This spindle carries a hand lever's turn, up to 8 N m, to the ball of a gas valve. Pressure, 25 bar and 37.5 bar in the test, must never be able to throw it out.

Positions are in mm from the ball's centre, outwards:

- Ball: slot 4.1 wide, floor at 12.5, lying across the bore when open.
- Housing: 9 hole from 19 to 21. Under it, in a 12.5 recess, a PTFE washer, 12 outside, 9.2 bore, 1 thick.
- PTFE packing from 21 to 24; its nut, 9.1 bore, ends at 35.
- Lever: 3 thick, underside at 35.5, along the bore when open. Its 8.2 hole has flats 5.1 apart, parallel to the lever.
- Above the lever: a 2 thick spring washer and a 4 thick M8 nut.

Before the ball goes in, the chamber is an open round bore of 33.5. Gas is dry, up to 150 °C. Yearly need: 3,000.

Fitting the spindle from inside makes it safe: its 12 mm shoulder can't pass the 9 mm hole, even with the packing nut off. In the test, pressure pushes it with 3.75 x 62.8 = 235 N, only 5 MPa on the washer.

That route limits the length. At 32 mm, with a chamfered top, the spindle just passes lying across the 33.5 mm chamber, and it still reaches 0.5 mm past its nut.

The weakest place is where the lever drives it, 5 mm across flats on an 8 mm round. There 8 N m makes at least 170 MPa in shear. Annealed 304 yields near 120 MPa, so I use 17-4PH, bought already aged (H1150) and needing no heat treatment afterwards.

The lever rests on the step where the 8.94 mm shank ends, so its nut clamps the lever and doesn't pull on the packing. The 4 mm tang is square to the flats, which sets the lever along the bore when the valve is open. The part is turned and threaded, then tang and flats are milled.

The model, in OpenSCAD:

```openscad
// Spindle.

$fn = 96;

SPINDLE_M = 8;
TANG_W = 4;
TANG_TIP = 13;
THRUST_D = 12;
THRUST_Z0 = 16.5;
THRUST_Z1 = 18;
SPINDLE_D = 9;
SPINDLE_FLATS = 5;
SPINDLE_TOP = 45;
LEVER_Z = 35.5;
SPINDLE_OUT = [
    [THRUST_D, TANG_TIP], [THRUST_D, THRUST_Z1],
    [SPINDLE_D - 0.06, THRUST_Z1], [SPINDLE_D - 0.06, LEVER_Z],
    [SPINDLE_M, LEVER_Z], [SPINDLE_M, SPINDLE_TOP - 0.8],
    [SPINDLE_M - 1.6, SPINDLE_TOP]
];
eps = 0.01;

// Revolves [diameter, z] steps about z.
module turned(steps) {
    rotate_extrude()
        polygon(concat(
            [[0, steps[0][1]]],
            [for (s = steps) [s[0] / 2, s[1]]],
            [[0, steps[len(steps) - 1][1]]]
        ));
}

// The stock to cut away beside two flats.
module two_flats(across, z0, z1, turn = 0) {
    rotate([0, 0, turn])
        for (side = [-1, 1])
            translate([0, side * (across / 2 + 5), (z0 + z1) / 2])
                cube([20, 10, z1 - z0], center = true);
}

difference() {
    turned(SPINDLE_OUT);
    two_flats(TANG_W, TANG_TIP - eps, THRUST_Z0, turn = 90);
    two_flats(SPINDLE_FLATS, LEVER_Z, SPINDLE_TOP + eps);
}
```
